- Closes the joint between the two leaves of a double door from behind, and carries the seal there. It travels with the leaf that opens second.
- Datum: midline of the joint, outer face of the leaves.
- Each leaf is 2 mm sheet with its edge folded 30 deep, starting 3 from the midline. The fold's inside radius is 3.
- The seal, 15 wide and 12 thick, lies from 2 on the second leaf's side to 13 on the first leaf's side. The first leaf's edge must squeeze it to 8.
- The opening is 2224 high. Stops at sill and head stand 30 into it, 38 to 40 behind the face.
- The opening's own seal, also 15 wide and 12 thick, lies on these stops, from 2.5 to 17.5 from sill and head.
- Wind of 35 m/s can press the first leaf's edge on the strip with 1.1 kN, spread over its length.
- Dust and driving rain outside, IP54 inside.
- 400 needed each year.

The brief asks for a seal seat that hangs on one leaf and reaches behind the other. An angle folded from 2 mm DC01 sheet does both, and can be welded to the leaf and painted with it.

- **Web:** it lies against the inner face of the second leaf's fold. It starts 8 mm behind the outer face, clear of the leaf's bend, which leaves 22 mm of lap to weld.
- **Flange:** its front face is 38 mm back. The first leaf's edge ends at 30, so 8 mm remain for the seal. The flange runs 25 mm past the midline, and the seal's full width lies on it.
- **Length, 2160 mm:** the flange lies at the same depth as the stops at sill and head, so it has to end between them. 2 mm stay free at each end.
- **Ends:** the strip and its seal end 32 mm from sill and head, the opening's own seal at 17.5 mm. Over the 14.5 mm between them the leaves' edges stand 8 mm clear of the stops. With these two seals alone, dust and rain get in there and IP54 is missed. The designer of the opening's seal is therefore asked for a 40 mm length of the same seal on each stop, glued across the joint and against the opening's seal. It reaches to 17.5 + 15 = 32.5 mm, so it closes on the strip's end with 0.5 mm of squeeze, and the edges of both leaves press it from 12 to 8 mm. Until both lengths are part of the opening's seal, IP54 stays missed and the strip does not go into production.
- **Strength:** 1080 N / 2160 mm = 0.5 N/mm. At 10 mm from the web that bends the flange to 0.5 × 10 / (2² / 6) = 7.5 MPa.

The part in OpenSCAD (millimetres):

```openscad
// Meeting strip.

$fn = 96;

CHANNEL_H = 126;
FLOOR_T = 4;
FLOOR = CHANNEL_H + FLOOR_T;
SKIN = 2;
WALL = 40;
BEND = 3;
FOLD = BEND + SKIN;
HEAD = 2354;
STOP_W = 25;  // seats of the seals at the jambs
STOP_H = 30;  // and at sill and head
GAP = 3;
TALL_H = HEAD - FLOOR;

// Points of an arc round c, from angle a to angle b.
function arc(c, r, a, b) =
    let (n = ceil($fn * abs(b - a) / 360))
    [for (i = [0:n]) let (w = a + (b - a) * i / n) c + r * [cos(w), sin(w)]];

// Section of folded sheet, with the inside radius BEND.
module section() {
    bend = [BEND - GAP - SKIN, WALL - FOLD];
    polygon(concat(
        [[-GAP - SKIN, FOLD + 3]],
        arc(bend, BEND, 180, 90),
        [[STOP_W, WALL - SKIN], [STOP_W, WALL]],
        arc(bend, FOLD, 90, 180),
        [[-GAP - 2 * SKIN, FOLD + 3]]
    ));
}

linear_extrude(height = 2 * (TALL_H / 2 - STOP_H - 2), center = true)
    section();
```
